This plate closes the motor half of a can and carries the gear train's axles. Positions are x, y from the motor's axis, in mm.

- Can: bore Ø48.00, bare steel; the plate is held and earthed here.
- Axles, Ø2.00, pressed in: (0, 12.4), (11.20, 5.80), (11.37, −6.70).
- Shaft bush, Ø7.04, pressed in: (0, −13). It brings up to 90 N sideways.
- Rotor: a Ø5.9 spigot enters at the centre and a Ø5.8 pinion passes through; a Ø12 shim bears on the underside round it.
- Wheels above: tip radius up to 10.7 on the three axles, 10.1 on the shaft.
- Pole plate beneath: two Ø3.2 holes at radius 18.3, at 150° and 330°, free to 0.5 deep. They set the plate's angle.
- Cover: its underside is 13.1 above the plate's underside. The coil stack beneath must not creep toward it.

Our dies can't shave holes.

Axle spacing decides how the gears run, so all five holes are struck in one stroke of a progressive die, and the four press seats are then reamed together. The plate is 1 mm DC01, zinc plated. The pin holes are Ø1.97 and the bush's hole Ø7.0, both press fits. The bush's 90 N gives 90 / (7 × 1) = 13 MPa on its edge.

The disc is Ø48.08 in the Ø48 bore, which centres and earths it. Two half-sheared keys, Ø3.1 and 0.4 high, drop into the pole plate's holes and set the angle without another part.

Three legs, 4 mm wide, are bent up from the rim to the cover's underside and hold the stack down. At 60°, 180° and 300° they miss every wheel by 1.5 mm or more. Reliefs of 1.5 mm beside each leg let it bend without tearing the rim. The centre hole is Ø6.6, so the spigot turns free and the shim still has a wide face.

The part in build123d (millimetres):

```python
"""Gear plate."""

from math import acos, atan2, cos, degrees, dist, radians, sin
from build123d import *

def polar(r, angle):
    return r * cos(radians(angle)), r * sin(radians(angle))


def heading(a, b):
    return degrees(atan2(b[1] - a[1], b[0] - a[0]))


def apex(a, from_a, b, from_b):
    """The point at these distances from a and b, on the right of the way from a to b."""
    base = dist(a, b)
    x, y = polar(from_a, heading(a, b) - degrees(acos((from_a**2 + base**2 - from_b**2) / (2 * from_a * base))))
    return a[0] + x, a[1] + y


SHEET = 1.0
BEND_R = 0.5
RUN_PLAY = 0.1
PIN_FIT = 0.03
PLATE_FIT = 0.08
CAN_R = 25.0
COVER_Z = 35.6
PEG_ANGLE, PEG_R, PEG_HOLE_D = 15, 18.3, 3.2
CLAWS = 6
POLE_PITCH = 180 / CLAWS
LEAD_ANGLE = PEG_ANGLE + 2.25 * POLE_PITCH
BOBBIN_H = 9.0
PIP_H = 0.25
PLATE_R = CAN_R - SHEET + PLATE_FIT / 2
MID_Z = 2 * SHEET + BOBBIN_H + PIP_H
GEAR_PLATE_Z = 2 * MID_Z
MESHES = (  # module, pinion's teeth, wheel's teeth, profile shift, backlash
    (0.4, 12, 50, 0.35, 0.08), (0.4, 13, 52, 0.3, 0.08), (0.5, 10, 40, 0.42, 0.08), (0.5, 13, 39, 0.4, 0.05))
PINION_HOLE_D = 6.6
PIN_D = 2.0
PIN_SEAT_D = PIN_D - PIN_FIT
LEG_ANGLES, LEG_W, LEG_R, LEG_RELIEF, KEY_H = (60, 180, 300), 4.0, 22.5, 1.5, 0.4
PEG_D, KEY_ANGLES = PEG_HOLE_D - RUN_PLAY, [2 * LEAD_ANGLE - PEG_ANGLE + half for half in (0, 180)]
CENTRES = [m * (pinion + wheel) / 2 for m, pinion, wheel, *_ in MESHES]
SHAFT_AT, FIRST_AT, THIRD_ANGLE = (0, -13.0), (0, CENTRES[0]), 29
THIRD_AT = tuple(a + b for a, b in zip(SHAFT_AT, polar(CENTRES[3], THIRD_ANGLE)))
SECOND_AT = apex(THIRD_AT, CENTRES[2], FIRST_AT, CENTRES[1])
AXLES = ((0, 0), FIRST_AT, SECOND_AT, THIRD_AT, SHAFT_AT)
INNER_BUSH_D = 7.0
GEAR_PLATE_HOLES = (PINION_HOLE_D, *3 * [PIN_SEAT_D], INNER_BUSH_D)
UP = (Align.CENTER, Align.CENTER, Align.MIN)
OUT = (Align.MIN, Align.CENTER)


def round_about(angles, r=0, z=0):
    return Locations(*[Rot(0, 0, a) * Pos(r, 0, z) for a in angles])


def bent_tab(root_w, tip_w, height):
    """A tab that leaves a sheet lying on z = 0 at x = 0, toward +x, and is bent upright."""
    outer = BEND_R + SHEET
    with BuildPart() as tab:
        with BuildSketch(Plane.XZ):
            with Locations((0, outer)):
                Circle(outer)
                Circle(BEND_R, mode=Mode.SUBTRACT)
            Rectangle(outer, outer, align=Align.MIN, mode=Mode.INTERSECT)
        extrude(amount=root_w / 2, both=True)
        with BuildSketch(Plane.YZ.offset(BEND_R)):
            Polygon((-root_w / 2, outer), (root_w / 2, outer), (tip_w / 2, height), (-tip_w / 2, height), align=None)
        extrude(amount=SHEET)
    return tab.part


root = LEG_R - BEND_R
with BuildPart() as plate:
    with BuildSketch():
        Circle(PLATE_R)
        with round_about(LEG_ANGLES, root - BEND_R):
            RectangleRounded(CAN_R, LEG_W + 2 * LEG_RELIEF, BEND_R, align=OUT, mode=Mode.SUBTRACT)
        with round_about(LEG_ANGLES, root - SHEET):
            Rectangle(SHEET, LEG_W, align=OUT)
        for at, d in zip(AXLES, GEAR_PLATE_HOLES):
            with Locations(at):
                Circle(d / 2, mode=Mode.SUBTRACT)
    extrude(amount=SHEET)
    with round_about(LEG_ANGLES, root):  # spacers, up to the cover
        add(bent_tab(LEG_W, LEG_W, COVER_Z - GEAR_PLATE_Z))
    with round_about(KEY_ANGLES, PEG_R, -KEY_H):  # half-sheared keys, in the front pole plate's holes
        Cylinder(PEG_D / 2, KEY_H, align=UP)
    with round_about(KEY_ANGLES, PEG_R, SHEET - KEY_H):
        Cylinder(PEG_D / 2, KEY_H, align=UP, mode=Mode.SUBTRACT)

result = plate.part
```
